Please design the fixed wheel axle for a tracked pool robot. There are four per machine, so 80,000 a year, all in chlorinated water.

Measure outward from the chassis flank. The inner end is pressed into a 9.9 mm bore in a plastic boss, whose face is at 5.5 and whose bore runs through the wall to about −8. The wheel turns on two plain bushes with 10.3 mm bores; their flanges, 17 across, have outer faces at 7.5 and 31.0. A side cover bears on the axle's outer end and is held there by an M5 × 10 screw through 3.5 mm of plastic. The wheel needs a few tenths of end play.

Worst radial load, from track pull and gear teeth together at peak torque, is about 200 N at 24 from the flank. The axle itself never turns.

Chlorinated water asks for 316, and 80,000 short pins with a collar suit cold heading: the collar is upset from the wire instead of turned from 16 mm bar.

The shank is 10 mm. If the cover gave no support, 200 N at 18.5 from the boss would bend it with 3,700 N mm, which is 38 MPa at the solid section by the collar.

The collar, 16 across and 1.8 thick, seats on the boss at 5.5 and sets the depth of the press fit. Its other face, at 7.3, carries the inner bush's flange. The outer end is at 31.3, so the cover clamps on the axle and not on the bush. Together that leaves the wheel 0.5 mm of end play.

13 mm of shank sit in the plastic. The outer end is tapped M5, 12 deep; the screw uses 6.5 of it.

The model, in CadQuery:

```python
"""Axle."""

import cadquery as cq

AXLE_D, AXLE_START, COLLAR_AT, COLLAR_T, AXLE_END = 10, -7.5, 5.5, 1.8, 31.3
AXLE_TAP = 12


def turned(profile):
    """A solid of revolution from (radius, level) points."""
    return cq.Workplane("XZ").polyline(profile).close().revolve(360, (0, 0), (0, 1))


def axle_profile():
    r, top = AXLE_D / 2, COLLAR_AT + COLLAR_T
    return [
        (0, AXLE_START),
        (r - 0.6, AXLE_START),
        (r, AXLE_START + 0.6),
        (r, COLLAR_AT),
        (r + 3, COLLAR_AT),
        (r + 3, top),
        (r, top),
        (r, AXLE_END - 0.5),
        (r - 0.5, AXLE_END),
        (0, AXLE_END),
    ]


# the short end is knurled; M5 in the long one
axle = turned(axle_profile()).cut(
    turned(
        [
            (0, AXLE_END),
            (2.5, AXLE_END),
            (2.5, AXLE_END - AXLE_TAP),
            (2.1, AXLE_END - AXLE_TAP),
            (2.1, AXLE_END - AXLE_TAP - 3),
            (0, AXLE_END - AXLE_TAP - 4.25),
        ]
    )
)

result = axle
```
